This toothed lever turns a link's pull into pointer movement. Its pivot is the datum, with x pointing away from the pinion.

The pinion's axis is at (-23.1, 0). It has 14 teeth of module 0.3, 20 degrees, with a profile shift of +0.3, and must turn ten times as far as the lever. The lever is pressed on a 3.03 mm seat. Opposite the teeth, a screw with a 2 mm square neck carries the link at 10 mm radius, adjustable by 2 mm either way and clamped by a nut.

At zero pressure the link's arm lies 14 degrees clockwise of x. Pressure turns it 27 degrees anticlockwise at full scale. A fixed 4 mm pillar at (-5.1, -9) is there to limit travel to about 35 degrees forward, and the teeth must stay in mesh even with the link off. Forces are near 0.1 N. Dry air; 200,000 a year.

Ten to one on 14 teeth means a 140-tooth wheel, but only a slice of it is used. I blank the lever from 1 mm brass strip, ream the bore to 3 mm and hob the teeth from that bore, so that they run true to the pivot. Their shift is -0.3, which balances the pinion's and keeps the 23.1 mm centres.

The fan spans 57.6 degrees. Its lower edge meets the pillar after 34.6 degrees. A horn, 2.5 mm wide, stands on the pillar's other side and stops the lever 7 degrees below zero. At both stops about three teeth are still in reserve.

The tail is 6 mm wide with a slot of 2.1 × 6.6 mm, in which the square neck slides but cannot turn. Its corners have 0.5 mm radii for the punch's sake, and the slot's length allows for them. Nearly 2 mm of metal remains on either side.

CAD program (FreeCAD, mm):

```python
"""Sector."""

import FreeCAD as App
import Part
from FreeCAD import Vector
from math import acos, cos, degrees, hypot, pi, radians, tan

RIVET_GAP = 0.1
MODULE = 0.3
SECTOR_TEETH = 140
SHIFT = 0.3
BACKLASH = 0.02
SEAT_D = 3
SECTOR_T, SECTOR_GAPS, SECTOR_BOSS, ARM, ARM_WIDTH, SPAN_RANGE, SPAN_SLOT = 1, 22, 8, 10, 6, 4, 6.6
HORN_ANGLE, HORN_L, HORN_WIDTH = 280, 10.5, 2.5
STUD_D = 2
SECTOR_R = MODULE * (SECTOR_TEETH + 2 - 2 * SHIFT) / 2
FAN_HALF = (SECTOR_GAPS + 0.4) * 180 / SECTOR_TEETH
Z = Vector(0, 0, 1)


def polar(radius, angle):
    return App.Rotation(Z, angle).multVec(Vector(radius, 0, 0))


def tooth_gap(teeth, shift):
    """The gap between two 20 degree involute teeth, on the X axis."""
    pressure, pitch_r = radians(20), MODULE * teeth / 2
    base, root, tip = pitch_r * cos(pressure), pitch_r + MODULE * (shift - 1.25), pitch_r + MODULE * (shift + 1.1)
    at_base = (MODULE * (pi / 2 - 2 * shift * tan(pressure)) + BACKLASH) / (2 * pitch_r) - tan(pressure) + pressure
    flank, start = [], max(root, base)
    for r in (start, (start + tip) / 2, tip):
        roll = acos(base / r)
        flank.append(polar(r, degrees(at_base + tan(roll) - roll)))
    foot = Vector(flank[0]).normalize() * root
    edges = [
        Part.Arc(*flank).toShape(),
        Part.LineSegment(flank[-1], Vector(tip + MODULE, 0, 0)).toShape(),
    ]
    if root < base:
        edges.append(Part.LineSegment(foot, flank[0]).toShape())
    edges += [e.mirror(Vector(), Vector(0, 1, 0)) for e in edges]
    edges.append(Part.LineSegment(foot, Vector(foot.x, -foot.y, 0)).toShape())
    return Part.Face(Part.Wire(Part.sortEdges(edges)[0]))


def slot(length, width):
    """A plate with round ends, centred on the origin and on (length, 0)."""
    r = width / 2
    outline = [
        Part.LineSegment(Vector(0, -r, 0), Vector(length, -r, 0)),
        Part.Arc(Vector(length, -r, 0), Vector(length + r, 0, 0), Vector(length, r, 0)),
        Part.LineSegment(Vector(length, r, 0), Vector(0, r, 0)),
        Part.Arc(Vector(0, r, 0), Vector(-r, 0, 0), Vector(0, -r, 0)),
    ]
    return Part.Face(Part.Wire([c.toShape() for c in outline])).extrude(Z * SECTOR_T)


def upright_edges(shape):
    return [e for e in shape.Edges if e.BoundBox.ZLength > SECTOR_T / 2]


def sector_blank():
    """The fan points along -X, the slotted tail along +X. Fan and horn straddle a pillar, so the teeth cannot leave mesh."""
    fan = Part.makeCylinder(SECTOR_R, SECTOR_T, Vector(), Z, 2 * FAN_HALF).rotated(Vector(), Z, 180 - FAN_HALF)
    boss = Part.makeCylinder(SECTOR_BOSS / 2, SECTOR_T)
    tail = slot(ARM + SPAN_RANGE / 2, ARM_WIDTH)
    horn = slot(HORN_L, HORN_WIDTH).rotated(Vector(), Z, HORN_ANGLE)
    blank = fan.fuse([boss, tail, horn]).removeSplitter()
    corners = [
        e for e in upright_edges(blank)
        if e.CenterOfMass.x < -ARM or hypot(e.CenterOfMass.x, e.CenterOfMass.y) < ARM
    ]
    blank = blank.makeFillet(SECTOR_T / 2, corners)

    slot_width = STUD_D + RIVET_GAP
    span = Part.makeBox(SPAN_SLOT, slot_width, SECTOR_T, Vector(ARM - SPAN_SLOT / 2, -slot_width / 2, 0))
    span = span.makeFillet(SECTOR_T / 2, upright_edges(span))
    seat = Part.makeCylinder(SEAT_D / 2, SECTOR_T)
    return blank.cut([span, seat])


blank, gap, pitch = sector_blank(), tooth_gap(SECTOR_TEETH, -SHIFT), 360 / SECTOR_TEETH
cutter = gap.extrude(Z * SECTOR_T)
first = 180 - pitch * (SECTOR_GAPS - 1) / 2
sector = blank.cut([cutter.rotated(Vector(), Z, first + i * pitch) for i in range(SECTOR_GAPS)])

result = sector
Part.show(result)
```
